Design the upright shaft of a rolling-piston helium pump, driven at 2,880 rpm by a motor on the same shaft. Heights are in mm from the lower bearing's face, which also carries the shaft's weight.

- Lower bearing: bore 22, from −28 to 0.
- Roller: bore 38, in a chamber 32 high; its centre circles at radius 4.5.
- Main bearing: bore 22, from 32 to 80. The shaft's upper end is passed through it.
- Motor rotor: bore 21, from 86 to 186, shrunk on.
- Oil pickup: a plug 10.05 thick and 7 long, with a paddle 9 wide reaching 19 into the lower end. The vessel's floor is at −39, the oil level at 16.

Both bearings and the roller are grey iron and need oil from the shaft. Gas loads the roller with up to 3.2 kN (54.97 × 32 mm × 1.8 MPa); torque peaks at 14 N m. It must run for years unattended. 400 a year.

The shaft turns torque into the roller's circling and is also the oil pump. I have it sand cast in GJS-600, so the eccentric comes near its shape. Ductile iron is strong, and its graphite helps it run in grey iron bearings. Journals and eccentric are turned and ground.

All running diameters are 0.03 mm under their bores, for an oil film. The eccentric is 31.8 mm high, which leaves 0.2 mm in the chamber. Its mean pressure is 3,200 / (38 × 31.8) = 2.6 MPa. The rotor's seat is 21.04 mm: it grips the rotor, yet passes the main bearing.

Undercuts of 21 mm beside the eccentric let the grinding wheel run out. Torsion there is only 16 × 14,000 × 21 / (π × (21⁴ − 9.8⁴)) = 8 MPa. The gas load's bending is more. With the shaft held at the middles of its bearings, the main bearing takes 3,200 × 30 / 70 = 1,370 N, 24.2 mm above the eccentric. That gives 32 × 1,370 × 24.2 × 21 / (π × (21⁴ − 9.8⁴)) = 38 MPa. GJS-600 bears some 250 MPa of alternating bending, so even three times the stress in the undercut's corner is safe.

Oil climbs a 9.8 mm bore, 76 mm deep. Three 3 mm holes feed grooves on the shaft: one for each bearing, one for the roller. The top groove runs out beyond the main bearing, so gas can escape from the bore.

CAD program (CadQuery, mm):

```python
"""Crankshaft. z = 0 is the eccentric's thrust face. The bore lifts sump oil to a groove in each of the three bearings."""

import cadquery as cq

SIGHT_AT = (47, 86)
PUMP_Z = SIGHT_AT[1]
CYLINDER_H = 32
THROW = 4.5
CYLINDER_FROM = PUMP_Z - CYLINDER_H / 2
RUNNING_PLAY = 0.03
ROLLER_BORE = 38
JOURNAL_D = 22
SHAFT_FROM, ECCENTRIC_H, ECCENTRIC_CHAMFER, UNDERCUT = 40, CYLINDER_H - 0.2, 0.5, (21, 2)  # undercut: diameter, width
OIL_BORE_D, OIL_BORE_L, OIL_HOLE_D, OIL_GROOVE_D, OIL_GROOVE_DEEP = 9.8, 76, 3, 3.969, 0.8
OIL_WAYS = ((-8, -22, -8), (16, 5, 27), (40, 40, 83))  # hole and both ends of its groove, from the thrust face; the last vents the bore
PICKUP_D = 10
PICKUP_SEAT_L = 9
MOTOR_Z = 156
MOTOR_L = 100
ROTOR_BORE = 21
ROTOR_SHRINK = 0.04


def disc(d, z0, z1, at=(0, 0)):
    return cq.Workplane("XY", origin=(*at, z0)).circle(d / 2).extrude(z1 - z0)


def oiled_side(z):
    """How far the shaft's unloaded side lies from the axis."""
    return (ROLLER_BORE - RUNNING_PLAY) / 2 - THROW if 0 < z < ECCENTRIC_H else (JOURNAL_D - RUNNING_PLAY) / 2


bottom, shoulder = SHAFT_FROM - CYLINDER_FROM, MOTOR_Z - CYLINDER_FROM
shaft = (
    disc(ROLLER_BORE - RUNNING_PLAY, 0, ECCENTRIC_H, (-THROW, 0))
    .faces("<Z").edges().chamfer(ECCENTRIC_CHAMFER)
    .union(disc(UNDERCUT[0], -UNDERCUT[1], ECCENTRIC_H + UNDERCUT[1]))
    .union(disc(JOURNAL_D - RUNNING_PLAY, bottom, -UNDERCUT[1]))
    .union(disc(JOURNAL_D - RUNNING_PLAY, ECCENTRIC_H + UNDERCUT[1], shoulder))
    .union(disc(ROTOR_BORE + ROTOR_SHRINK, shoulder, shoulder + MOTOR_L))
    .faces("<Z or >Z").edges().chamfer(1)
)

# the pickup's seat and the oil bore, which ends in the drill's point
oil_bore = (
    cq.Workplane("XZ")
    .polyline([
        (0, bottom),
        (PICKUP_D / 2, bottom),
        (PICKUP_D / 2, bottom + PICKUP_SEAT_L),
        (OIL_BORE_D / 2, bottom + PICKUP_SEAT_L),
        (OIL_BORE_D / 2, bottom + OIL_BORE_L),
        (0, bottom + OIL_BORE_L + 0.3 * OIL_BORE_D),
    ])
    .close()
    .revolve(360, (0, 0, 0), (0, 1, 0))
)
shaft = shaft.cut(oil_bore)

for z, start, end in OIL_WAYS:
    x = oiled_side(z) + OIL_GROOVE_D / 2 - OIL_GROOVE_DEEP
    shaft = shaft.cut(disc(OIL_GROOVE_D, start, end, (x, 0)))
    for groove_end in (start, end):
        shaft = shaft.cut(cq.Workplane("XY", origin=(x, 0, groove_end)).sphere(OIL_GROOVE_D / 2))
    shaft = shaft.cut(cq.Workplane("YZ", origin=(0, 0, z)).circle(OIL_HOLE_D / 2).extrude(ROLLER_BORE))

result = shaft
```
